A washing robot's hollow mast holds a water pipe and a cable. Its open top lies right under the boom's pivot, where wash water runs down all day. Close it for good.

- The mast is a stainless tube, 76 mm outside and 70 mm inside, cut square.
- Two pivot lugs stand on opposite sides of it. Their inner faces are 76 mm apart and pass the tube's end.
- The turning boom leaves at least 30 mm free above the tube's end.
- The cap carries no load from the arm.
- Nobody needs access from above.
- Surroundings: slurry, ammonia and a direct jet.
- One per machine, 100 a year.

Since nobody has to get in from above, the closure can be welded, and there is no seal to age. A plain disc of stainless 304 does it, laser-cut from 3 mm sheet.

The diameter is 75 mm. That overlaps the tube's 3 mm wall by 2.5 mm all round, so the disc lies on the end and can't fall in. It also leaves a 0.5 mm step at the outside, a corner for the weld to run in, and keeps the disc 0.5 mm clear of each lug. No torch gets into that gap, which stays under 2 mm for some 20 mm along each lug. So the disc is welded on all round before the lugs, and the bead is ground flush with the tube where they will stand.

The thickness equals the tube's wall, so both edges melt alike. It uses 3 of the 30 mm under the boom. A plug turned to fit the bore would need machining and gain nothing here, as the cap bears no load. There are no holes: pipe and cable have to leave through the mast's side.

CAD program (CadQuery, mm):

```python
"""Mast cap."""

import cadquery as cq

MAST_D = 76

result = cq.Workplane("XY").circle((MAST_D - 1) / 2).extrude(3)
```
